- Holds a music box's comb, drum and crank shaft in line, and passes the sound to the floor.
- Datum: on the floor, under the drum's axis and comb's middle; x right, y rear, z up, in mm.
- Shaft: 2 thick, along x at y 13, z 18.15. Worm from x -4.7 to 5.7; thrust taken at its tip, x -19.5, and at a collar's right face, x -13.7.
- Drum: along y at z 10.6, 28.7 long, 15.4 across, fitted after the shaft. Its 2.5 axle runs behind a thrust face at y 15; an M4 screw, y -18.5 to -10.5 with its 1.5 long point, carries the front.
- Comb: underside z 11.3, clamped from x -30.9 to a line through (-24.1, 7.65) and (-19.6, -7.65). M3 screws at (-27.3, 4.2), (-24.6, -4.4), 4.3 deep.
- Floor screws: M2.5, 4.6 deep, at (-26.5, ±13.5), (12, -8).
- Load: 5 N across the crank at x 39.5.
- 100,000 yearly.

So many seats in fixed relation call for one piece, and 100,000 a year pays for a die: zinc, die-cast, with the bores and threads machined afterwards in one jig. Uprights have 1 degree of draft.

Two posts at x = -12 and 10.4 straddle the worm, each bored 2.1 mm. The 5 N push puts 5 x 51.5 / 22.4 = 11.5 N on the right one, little for a post 3.2 x 9 mm at the shaft's height. A thinner third post faces the shaft's tip, braced by a web.

With the shaft already across the top, the drum has to come from below, so the base has a window of 16.4 x 29 mm. The rear lug is reamed 2.53 mm. The front lug is tapped M4, with a slot on top that lets thread locker in.

The comb's seat is cored from below, leaving 4.6 mm for the M3 threads. Two bosses and a cored shoulder take the floor screws.

CAD program (CadQuery, mm):

```python
"""Frame. Comb seat, drum lugs and shaft posts on an open base; without its bores it is the raw casting."""

import cadquery as cq
from math import radians, sqrt, tan

DRUM_Z, SHAFT_Y = 10.6, 13
MODULE = 0.3
WHEEL_TEETH = 45
ADDENDUM = 0.2
WHEEL_R = MODULE * WHEEL_TEETH / 2
WIRE_D = 2  # one even wire from tip to knob; the worm is cut into it, not rolled up
SHAFT_Z = DRUM_Z + WHEEL_R + WIRE_D / 2 - ADDENDUM
NOTES = [5, 7, 9, 12, 12, 14, 16, 17, 17, 19, 21, 21, 22, 24, 24, 26, 28, 29]
TINE_PITCH = 0.9
BASS_L, TREBLE_L = 17.5, 13
COMB_L, COMB_W, COMB_T = 24.3, 16, 1.2
TIP_T = 0.2
COMB_SCREWS = [(-27.3, 4.2), (-24.6, -4.4)]
COMB_SCREW_D = 3
SEAT_Z, FEELER = 11.3, 0.35  # the tips are set this far off the shell, in the play of the comb's holes
SHELL_D = 13
TIP_X = -sqrt((SHELL_D / 2 + FEELER) ** 2 - (SEAT_Z + COMB_T - TIP_T - DRUM_Z) ** 2)
AXLE_D = 2.5
AXLE_BORE = AXLE_D + 0.03
THRUST_Y = 15
PIVOT_D = 4
HUB_D = 5
DRAFT, CORE_DRAFT, CAST_WALL, CAST_R = 1, 3, 1.8, 0.4
BASE_CORNER, BASE_L, BASE_W, BASE_T, BASE_R = (-31.8, -19.2), 45.2, 38, 1.8, 2.5
POST_XS, POST_W, POST_L, POST_R, POST_H = (-12, 10.4), 3.2, 9, 1.4, 20.4
POST_HEAD_H, POST_LEDGE = 1.8, 0.15
END_POST_X, END_POST_W, END_POST_L, END_POST_H, END_POST_CHAMFER = -20.5, 1.8, 6.6, 19.8, 0.8
WEB_W, WEB_H, RIB_R = 1.4, 12, 0.6
RAIL_X, RAIL_W, RAIL_H = 10.8, 1.8, 5
SHOULDER_AT, SHOULDER_W, SHOULDER_L, SHOULDER_H, SHOULDER_R = (12, -2.5), 5.6, 18, 7, 2.4
SHOULDER_CORE_Y, SHOULDER_CORE_L = -0.5, 9
DRUM_WINDOW, DRUM_WINDOW_Y = (16.4, 29), 0.2  # the drum goes in from below
COMB_WINDOW, COMB_WINDOW_X, WINDOW_R = (20, 15), -7.6, 0.8
FRONT_LUG_Y, FRONT_LUG_W, FRONT_LUG_T, FRONT_LUG_H, CRADLE_GAP = -16.6, 9, 3.6, 14.3, 2
REAR_LUG_W, REAR_LUG_T, REAR_LUG_H = 6, 2.8, 14
REAR_LUG_Y = THRUST_Y + REAR_LUG_T / 2 + (REAR_LUG_H - DRUM_Z + HUB_D / 2) * tan(radians(DRAFT))
SEAT_LEDGE, SEAT_R = 0.9, 1
SEAT_TOP_T = 4.6
MOUNTS = [(-26.5, 13.5), (-26.5, -13.5), (SHOULDER_AT[0], -8)]
BOSS_D = 5.5
MOUNT_SCREW_D = 2.5
POST_BORE = 2.1  # both posts are drilled in line, and greased
EDGE_BREAK = 0.2


def tine_y(i):
    return ((len(NOTES) - 1) / 2 - i) * TINE_PITCH


def root_x(y):
    """The slanted line on which the tines leave the comb's root."""
    return TIP_X - (BASS_L + TREBLE_L) / 2 - (BASS_L - TREBLE_L) / 2 * y / tine_y(0)


def rounded(outline, radius):
    """A closed outline with all its corners rounded."""
    face = cq.Face.makeFromWires(outline)
    return face.fillet2D(radius, face.Vertices()).outerWire()


def upright(middle, width, depth, height, radius=RIB_R, edge=CAST_R):
    """A drafted post or rib of the frame, by the sizes of its top."""
    spread = height * tan(radians(DRAFT))
    foot = cq.Sketch().rect(width + 2 * spread, depth + 2 * spread).vertices().fillet(radius + spread)
    return (
        cq.Workplane("XY", origin=(middle[0], middle[1], 0))
        .placeSketch(foot)
        .extrude(height, taper=DRAFT)
        .faces(">Z")
        .edges()
        .fillet(edge)
    )


machined = True

left, right = POST_XS
front, rear, back = -COMB_W / 2 - SEAT_LEDGE, COMB_W / 2, TIP_X - COMB_L
seat_corners = [(back, front), (root_x(front), front), (root_x(rear), rear), (back, rear)]
seat_outline = cq.Wire.makePolygon([cq.Vector(x, y, 0) for x, y in seat_corners], close=True)

frame = (
    cq.Workplane("XY", origin=(BASE_CORNER[0] + BASE_L / 2, BASE_CORNER[1] + BASE_W / 2, 0))
    .placeSketch(cq.Sketch().rect(BASE_L, BASE_W).vertices().fillet(BASE_R))
    .extrude(BASE_T, taper=CORE_DRAFT)
)
for x in POST_XS:
    frame = frame.union(upright((x, SHAFT_Y), POST_W, POST_L, POST_H - POST_HEAD_H, POST_R))
frame = frame.union(upright((END_POST_X, SHAFT_Y), END_POST_W, END_POST_L, END_POST_H))
frame = frame.union(upright((0, REAR_LUG_Y), REAR_LUG_W, REAR_LUG_T, REAR_LUG_H))
frame = frame.union(upright((0, FRONT_LUG_Y), FRONT_LUG_W, FRONT_LUG_T, FRONT_LUG_H))
seat = rounded(seat_outline, SEAT_R).offset2D(SEAT_Z * tan(radians(DRAFT)))[0]
frame = frame.union(cq.Workplane("XY", obj=seat).toPending().extrude(SEAT_Z, taper=DRAFT))
floor = frame.faces("|Z").filter(lambda f: abs(f.Center().z - BASE_T) < 0.01).val()
frame = frame.newObject([edge for wire in floor.innerWires() for edge in wire.Edges()]).fillet(CAST_R)

for x in POST_XS:  # the posts' heads are cast on, with a ledge for their seam
    head = upright(
        (x, SHAFT_Y), POST_W - 2 * POST_LEDGE, POST_L - 2 * POST_LEDGE, POST_HEAD_H + CAST_R, POST_R - POST_LEDGE
    )
    frame = frame.union(head.translate((0, 0, POST_H - POST_HEAD_H - CAST_R)))
frame = frame.union(upright(((END_POST_X + left) / 2, SHAFT_Y), left - END_POST_X, WEB_W, WEB_H))
frame = frame.union(upright(((left + right) / 2, THRUST_Y + WEB_W / 2 + CAST_R), right - left, WEB_W, RAIL_H))
frame = frame.union(upright((0, FRONT_LUG_Y), 2 * RAIL_X, WEB_W, RAIL_H))
frame = frame.union(
    upright((RAIL_X, (SHAFT_Y + FRONT_LUG_Y) / 2), RAIL_W, SHAFT_Y - FRONT_LUG_Y + RAIL_W, RAIL_H)
)
frame = frame.union(
    upright(SHOULDER_AT, SHOULDER_W, SHOULDER_L, SHOULDER_H, SHOULDER_R + EDGE_BREAK, SHOULDER_R)
)

shoulder_core = (  # cores out the shoulder
    cq.Workplane("XY", origin=(SHOULDER_AT[0], SHOULDER_CORE_Y, 0))
    .slot2D(SHOULDER_CORE_L, SHOULDER_W - CAST_WALL * 1.5, 90)
    .extrude(SHOULDER_H - CAST_WALL, taper=CORE_DRAFT)
    .faces(">Z")
    .edges()
    .fillet(2 * CAST_R)
)
frame = frame.cut(shoulder_core)

end_post_chamfers = (
    cq.Workplane("YZ", origin=(END_POST_X, SHAFT_Y, END_POST_H))
    .rarray(END_POST_L + 2 * END_POST_CHAMFER, 1, 2, 1)
    .polygon(4, 4 * END_POST_CHAMFER)
    .extrude(END_POST_W, both=True)
)
frame = frame.cut(end_post_chamfers)

# The cradle is open on top, where the pivot screw gets its thread locker
cradle = (
    cq.Workplane("XY", origin=(0, FRONT_LUG_Y, FRONT_LUG_H))
    .rect(CRADLE_GAP, 2 * FRONT_LUG_T)
    .extrude(-CRADLE_GAP, taper=CORE_DRAFT)
)
frame = frame.cut(cradle)

drum_x, comb_y = DRUM_WINDOW[0] / 2, COMB_WINDOW[1] / 2
drum_front, drum_rear = DRUM_WINDOW_Y - DRUM_WINDOW[1] / 2, DRUM_WINDOW_Y + DRUM_WINDOW[1] / 2
comb_x = COMB_WINDOW_X - COMB_WINDOW[0] / 2
window_corners = [
    (-drum_x, drum_front),
    (drum_x, drum_front),
    (drum_x, drum_rear),
    (-drum_x, drum_rear),
    (-drum_x, comb_y),
    (comb_x, comb_y),
    (comb_x, -comb_y),
    (-drum_x, -comb_y),
]
window = rounded(cq.Wire.makePolygon([cq.Vector(x, y, 0) for x, y in window_corners], close=True), WINDOW_R)
window_h = BASE_T + CAST_R
window_top = window.offset2D(window_h * tan(radians(CORE_DRAFT)))[0].moved(cq.Location((0, 0, window_h)))
frame = frame.cut(cq.Workplane("XY", obj=cq.Solid.makeLoft([window, window_top], True)))

pocket = rounded(seat_outline.offset2D(-CAST_WALL)[0], SEAT_R)  # cores out the seat
frame = frame.cut(
    cq.Workplane("XY", obj=pocket)
    .toPending()
    .extrude(SEAT_Z - SEAT_TOP_T, taper=CORE_DRAFT)
    .faces(">Z")
    .edges()
    .fillet(CAST_R)
)

frame = frame.union(cq.Workplane("XY").pushPoints(MOUNTS[:2]).circle(BOSS_D / 2).extrude(RAIL_H, taper=DRAFT))

if machined:
    frame = frame.cut(cq.Workplane("XY").pushPoints(MOUNTS).circle(MOUNT_SCREW_D / 2).extrude(SHOULDER_H))
    frame = frame.cut(
        cq.Workplane("XY", origin=(0, 0, SEAT_Z))
        .pushPoints(COMB_SCREWS)
        .circle(COMB_SCREW_D / 2)
        .extrude(-SEAT_TOP_T)
    )
    frame = frame.cut(
        cq.Workplane("YZ", origin=(left - POST_W, SHAFT_Y, SHAFT_Z))
        .circle(POST_BORE / 2)
        .extrude(right - left + 2 * POST_W)
    )
    for y, bore in (FRONT_LUG_Y, PIVOT_D), (REAR_LUG_Y, AXLE_BORE):
        frame = frame.cut(
            cq.Workplane("XZ", origin=(0, y, DRUM_Z)).circle(bore / 2).extrude(FRONT_LUG_T, both=True)
        )

result = frame
```
